The hollow hand of a robot wrist has a round opening through which its joint screws and bevel gears are reached. This piece closes it.

- The opening is 72 mm across, in a flat machined seat 100 mm across.
- Around it, four M4 threads 8.5 mm deep lie on an 86 mm circle.
- It carries no load beyond a knock from a hand or a hose.
- Outside are metal dust and reflected laser light; inside is grease.
- It comes off for service, and hoses sweep past it, so nothing may catch.
- Twenty a year.

A flat disc does the job, with a thin bead of sealant on the seat, between the opening and the screws. Dry, the joint could let fine dust in and oil from the grease out. The bead is laid afresh each time the disc is fitted. The model does not draw it; a note in the program shows where it goes. The disc is 100 mm across, so it covers the seat to its edge and leaves no ledge for dust. From the 72 mm opening outward, 14 mm of metal rests on the seat.

I make it from 3 mm mild steel S235, cut by laser with its four 4.5 mm holes. It stays flat between the screws and takes a knock. It weighs 0.18 kg, about 0.12 more than aluminium would, which I accept.

Low button heads hold it, so a passing hose slides over them. The rim stands 3 mm above the seat, and the square edge that the laser leaves could catch a hose, so I round it by 1 mm on the outside before coating. The edge on the seat stays square, so that no groove gathers dust. Powder coating keeps off rust. No spigot centres the disc; the screws place it well enough for a cover.

CAD program (CadQuery, mm):

```python
"""Hand cap."""

import math
import cadquery as cq


def polar(radius, angle):
    return radius * math.cos(math.radians(angle)), radius * math.sin(math.radians(angle))


def circle_of(count, diameter, start=0):
    return [polar(diameter / 2, start + k * 360 / count) for k in range(count)]


CLEAR = {3: 3.4, 4: 4.5, 5: 5.5, 6: 6.6, 8: 9, 10: 11, 12: 13.5, 16: 17.5, 20: 22}  # ISO 273, medium
HAND_CAP = dict(d=100, screws=circle_of(4, 86, 45))

# z = 0 lies on the seat, on a thin bead of sealant between the opening and the screws
result = (
    cq.Workplane("XY")
    .circle(HAND_CAP["d"] / 2)
    .extrude(3)
    .faces(">Z")
    .edges()
    .fillet(1)  # the rim's outer edge, so that no hose catches
    .cut(cq.Workplane("XY").pushPoints(HAND_CAP["screws"]).circle(CLEAR[4] / 2).extrude(3))
)
```
